A 166 kg battery case rolls in and out of a steel tunnel on small rollers, and something must keep it straight without scraping its paint. That is your part; three stand along each wall.

Measure from the tunnel's floor and inwards from its wall. The case's side runs 5 mm from the wall when centred, and its underside is 24 mm up. The rollers, 19 mm in diameter, are 230 mm apart along the wall; each part goes between two of them. The floor is 6 mm thick, with M6 threads 25 mm from the wall and 140 mm apart, and no screw may stick out below. A weld bead fills the corner between floor and wall. On a 25° side slope the case leans on one row with about 700 N. Water and grit get in. We use 720 a year.

The case needs a slippery side guide, not another support, so I use an angle of HDPE: a foot on the floor and a thin lip up the wall. It is sawn from bevelled strip and rebated.

The lip is 3.5 mm thick and stands 0.5 mm off the wall, leaving the case 1 mm of play a side. The steel wall backs it, so it can be thin. It reaches 40 mm up, 16 mm past the case's lower edge. Over the last 25 mm at each end it thins by 2.5 mm, so the case can't catch.

The foot is 40 wide and 20 thick, 4 mm below the case. Its countersunk heads lie 1 mm deep, and a 25 mm screw then ends flush with the floor's underside. A 6 mm bevel at the heel clears the weld.

At 200 mm long, the rail leaves 5.5 mm to the roller at each end.

The part in CadQuery (millimetres):

```python
"""Pack rail. An angle of polyethylene between two rollers: its flared lip guides the case, and its bevelled heel clears the floor's weld.

The origin is on the tunnel's floor, midway between its walls, at the middle of the rail's length; the wall's inside is at y = 178."""

import cadquery as cq

SIDES = (-1, 1)  # the rail's two ends, along x
TUNNEL_HALF = 186
WALL_T = 8
TUNNEL_IN = TUNNEL_HALF - WALL_T
PACK_RAIL_T, PACK_RAIL_W, PACK_RAIL_L, PACK_RAIL_LIP, PACK_RAIL_HEEL, LIP_FLARE, LIP_FLARE_L = 20, 40, 200, 3.5, 6, 2.5, 25
PACK_RAIL_SCREWS, PACK_RAIL_SCREW_Y, RAIL_SINK_D = (-70, 70), 153, 15.4

PACK_RAIL_BACK = TUNNEL_IN - 0.5
PACK_RAIL_STRIP = [(PACK_RAIL_BACK - y, z) for y, z in ((PACK_RAIL_W, 0), (PACK_RAIL_HEEL, 0), (0, PACK_RAIL_HEEL), (0, 2 * PACK_RAIL_T), (PACK_RAIL_W, 2 * PACK_RAIL_T))]
LIP_LINE = [(way * (PACK_RAIL_L / 2 - x), PACK_RAIL_BACK - PACK_RAIL_LIP + y) for way, x, y in ((1, 0, LIP_FLARE), (1, LIP_FLARE_L, 0), (-1, LIP_FLARE_L, 0), (-1, 0, LIP_FLARE))]

rail = cq.Workplane("YZ").polyline(PACK_RAIL_STRIP).close().extrude(PACK_RAIL_L / 2, both=True)
rail = rail.cut(
    cq.Workplane("XY", origin=(0, 0, PACK_RAIL_T))
    .polyline(LIP_LINE + [(way * PACK_RAIL_L / 2, 0) for way in SIDES])
    .close()
    .extrude(PACK_RAIL_T)
)
rail = (
    rail.copyWorkplane(cq.Workplane("XY", origin=(0, 0, PACK_RAIL_T)))
    .pushPoints([(x, PACK_RAIL_SCREW_Y) for x in PACK_RAIL_SCREWS])
    .cskHole(6.6, RAIL_SINK_D, 90)  # the head lies 1 mm under the face
)

result = rail
```
